- Needed: 720 a year, two in each arm of a six-arm drone.
- The arm is a tube of 35 mm outside diameter and 1 mm wall. A clamp slides over each end with only 0.05 mm of play on diameter.
- The post crosses the tube on its diameter and gives thread to an M4 x 10 screw at one or both ends. The screw heads seat 19.5 mm from the tube's axis.
- It must stop the tube from sliding or turning if the clamp works loose. The worst pull is 35 N, from a folded arm in a 3 g jolt.
- Leads pass 4.5 mm from the post's axis.
- It is glued in place, and must not stand out of the tube.

A thread cut in a 1 mm wall would hold less than one and a half turns, so the post brings its own metal. It is a plain turned pin of aluminium 6061-T6, tapped from both ends.

The diameter is 7 mm. That leaves 1.5 mm of wall round an M4 thread and 1 mm to the nearest lead.

The length comes from the tube's curve. At the post's edge, 3.5 mm off centre, the tube's surface has dropped to 17.15 mm from the axis. A length of 34.2 mm puts the ends at 17.1 mm, just below the surface, so the clamp slides over.

A screw loses 2.4 mm on the way in and engages 7.6 mm. The threads are 9 mm deep. Their drilled pilots leave 12 mm solid in the middle. Both ends are alike, so it can't be fitted the wrong way round.

The part in build123d (millimetres):

```python
"""Tube post. It stands on z = 0, and the tube's axis crosses it at z = 17.1."""

from build123d import *

Z = Vector(0, 0, 1)
PITCH = {3: 0.5, 4: 0.7, 5: 0.8, 6: 1.0, 8: 1.25, 10: 1.0, 20: 1.5}  # M10 and M20 are fine threads
TUBE_POST_D = 7
TUBE_POST_L = 34.2
TUBE_POST_THREAD = 9


def at(x, y, z, way=Z):
    """A place whose z axis points along way: out of the work, for a hole or a screw."""
    return Plane((x, y, z), z_dir=way).location


def bore(d, depth, *places):
    with Locations(*places):
        Cylinder(d / 2, depth, align=(Align.CENTER, Align.CENTER, Align.MAX), mode=Mode.SUBTRACT)


def tap(d, depth, *places):
    """A blind thread, with the pilot drilled three pitches deeper."""
    bore(d, depth, *places)
    bore(round(d - PITCH[d], 1), depth + 3 * PITCH[d], *places)


def boss(d, height, *places):
    with Locations(*places):
        Cylinder(d / 2, height, align=(Align.CENTER, Align.CENTER, Align.MIN))


with BuildPart() as post:
    boss(TUBE_POST_D, TUBE_POST_L, at(0, 0, 0))
    tap(4, TUBE_POST_THREAD, at(0, 0, TUBE_POST_L), at(0, 0, 0, -Z))

result = post.part
```
